- Middle piece of a small coupling that turns an encoder from a motor shaft, up to 3,000 rpm. It must allow the two axes to be slightly offset, without backlash.
- On each side is a forked steel disc, 29 mm across and 3 mm thick. The two faces are 3.5 mm apart.
- Each disc has two slots on one diameter, open outward from 8.5 mm radius: one 5 mm wide, one 9 mm. The encoder's disc stands at 90° to the shaft's.
- The encoder is fitted blind, with this piece already on its disc. It must go on in one position only. Out of position, it must stay at least 6 mm off its seat, so that its screws cannot start.
- Behind the shaft's disc, 8 mm is free beyond 9.5 mm radius.
- Surrounding bore 42 mm; about 100 °C; torque is only bearing drag. 20,000 a year.

Springy fingers, a small torque and 100 °C point to a moulded plastic that keeps its stiffness when hot: PPSU.

The body is a ring, 30 mm across and 3 mm thick, which floats by 0.25 mm on each side between the discs. Two pairs of prongs stand on each face, one pair for the narrow slot and one for the wide, so the discs mesh in one position only. The pairs on the two faces lie at 90°, which lets the ring slide both ways and take up an offset.

Each pair is 0.08 mm wider than its slot. The 1.7 mm prongs bend inward and leave no backlash.

Toward the shaft they are 7 mm long. Out of mesh they rest on the disc's face and hold the encoder 6.5 mm off its seat, more than the 6 mm asked. Tapered tips help them find the slots. Toward the encoder 3 mm is enough, as that side is joined in the open.

The model, in OpenSCAD:

```openscad
// Coupling cross. From its middle plane, with +z toward the shaft: long prongs for the shaft's disc, and short ones across them for the encoder's.

$fn = 96;

DRAFT = 1;
FORKS = [[0, 5], [180, 9]];
CROSS_D = 30;
CROSS_BORE = 12;
CROSS_T = 3;
PRONG_FROM = 10;
PRONG_W = 3.5;
PRONG_T = 1.7;
PRONG_TAPER = 0.7;
SHAFT_PRONGS = [7, 3];  // long, and straight before the taper
ENCODER_PRONGS = [3, 2.3];
PRONG_SPRING = 0.08;  // each pair is so much wider than its fork, and leaves no backlash
EPS = 0.01;

function lean(height) = height * tan(DRAFT);

// A springy pair for a fork of that width that lies along +x, with tapered tips.
// Its roots reach EPS below z = 0, into the disc.
module prongs(fork, length, straight) {
    flank = (fork + PRONG_SPRING) / 2;
    root = flank - PRONG_T;
    low = -EPS;
    high = length + EPS;

    intersection() {
        rotate([90, 0, 90])
            linear_extrude(CROSS_D)
                for (side = [0, 1])
                    mirror([side, 0])
                        polygon([
                            [root, low],
                            [flank, low],
                            [flank, straight],
                            [flank - PRONG_TAPER, length],
                            [root + lean(length), length],
                            [root, 0]
                        ]);

        // the ends of the prongs, narrowing by the draft
        rotate([90, 0, 0])
            linear_extrude(CROSS_D, center = true)
                polygon([
                    [PRONG_FROM + lean(low), low],
                    [PRONG_FROM + PRONG_W - lean(low), low],
                    [PRONG_FROM + PRONG_W - lean(high), high],
                    [PRONG_FROM + lean(high), high]
                ]);
    }
}

module cross() {
    difference() {
        cylinder(d = CROSS_D, h = CROSS_T, center = true);
        cylinder(d = CROSS_BORE, h = CROSS_T + 2 * EPS, center = true);
    }
    for (side = [[0, 0, SHAFT_PRONGS], [90, 180, ENCODER_PRONGS]])
        for (fork = FORKS)
            rotate([0, 0, side[0] + fork[0]])
                rotate([side[1], 0, 0])
                    translate([0, 0, CROSS_T / 2])
                        prongs(fork[1], side[2][0], side[2][1]);
}

cross();
```
